Design the piece that squeezes the bottom limb of a heater's laminated core and ties it down to the base, one on each side. x is from the core's bare leg, y from its mid-plane, z from the bench.

- A liner on the limb ends at y = 36. The base's wall leaves room to y = 67, and the deck to z = 97.
- Four M8 bolts in 11 mm insulating sleeves cross the limb at z = 61, x = 42.5, 132.5, 222.5 and 312.5. At both ends an insulating washer, 16 mm across, lies between the clamp and the bolt's steel washer.
- The base has seats at z = 40 with M8 threads at y = 56, x = 70, 177.5 and 285. Washers are 16 mm across.
- Stacks differ in thickness: allow 1 mm of sideways shift.
- When open, a sliding yoke hangs 180 N at x = -262 and tries to tip the core about x = 60.
- Alternating stray flux surrounds the part; it must close no loop round the limb.
- 800 a year, two per heater.

One face must press on the limb and another must sit on the base, so a length of standard angle does the job: 50 × 30 × 5 mm, sawn to 295 mm and drilled in a jig. Aluminium is non-magnetic and draws no stray flux out of the core. The two angles lie beside the limb, and the metal base joins them under it. Nothing metallic joins them over it, and sleeves and insulating washers keep the bolts off both angles, so they close no turn. A bolt that touched both would close one with the base, round the lower half of the limb: the insulating washers must not be left out.

The upright leg has four 11.5 mm holes, 21 mm above the heel, for the insulating sleeves. The foot has three 10 mm holes, which give the M8 screws 1 mm each way for the stack's thickness.

Leaving out the core's own weight, the open yoke gives 180 × 0.322 = 58 N·m. The front screws, 225 mm from the tipping edge, take 258 N, or 129 N a clamp. With a 15 mm lever and only the washer's 16 mm of foot counted, that is 129 × 15 / (16 × 5² / 6) = 29 MPa, low for 6061-T6.

CAD program (OpenSCAD, mm):

```openscad
// Core clamp. Angle 50 x 30 x 5, from the middle of its heel.

$fn = 96;

eps = 0.1;

LEG = 70;
WINDOW_W = 250;
SLEEVE_D = 140;
COIL_X = LEG / 2 + WINDOW_W + SLEEVE_D / 2;
CORE_BOTTOM = 26;
CLAMP_X0 = 30;
CLAMP_X1 = 325;
CLAMP_Z = 40;
CLAMP_H = 50;
CLAMP_W = 30;
CLAMP_T = 5;
LINER_T = 1;
CLAMP_MIDDLE = (CLAMP_X0 + CLAMP_X1) / 2;
CORE_BOLT_X = [42.5, 132.5, 222.5, 312.5];
CORE_BOLT_Z = CORE_BOTTOM + LEG / 2;
CORE_BOLT_HOLE = 11.5;
CLAMP_SCREW_X = [70, COIL_X / 2, 285];
CLAMP_SCREW_Y = 56;
CLAMP_FOOT_HOLE = 10;

module clamp() {
    difference() {
        rotate([90, 0, 90])
            linear_extrude(CLAMP_X1 - CLAMP_X0, center = true)
                union() {
                    square([CLAMP_W, CLAMP_T]);
                    square([CLAMP_T, CLAMP_H]);
                }

        for (x = CORE_BOLT_X)
            translate([x - CLAMP_MIDDLE, -eps, CORE_BOLT_Z - CLAMP_Z])
                rotate([-90, 0, 0])
                    cylinder(h = CLAMP_T + 2 * eps, d = CORE_BOLT_HOLE);

        for (x = CLAMP_SCREW_X)
            translate([x - CLAMP_MIDDLE, CLAMP_SCREW_Y - LEG / 2 - LINER_T, -eps])
                cylinder(h = CLAMP_T + 2 * eps, d = CLAMP_FOOT_HOLE);
    }
}

clamp();
```
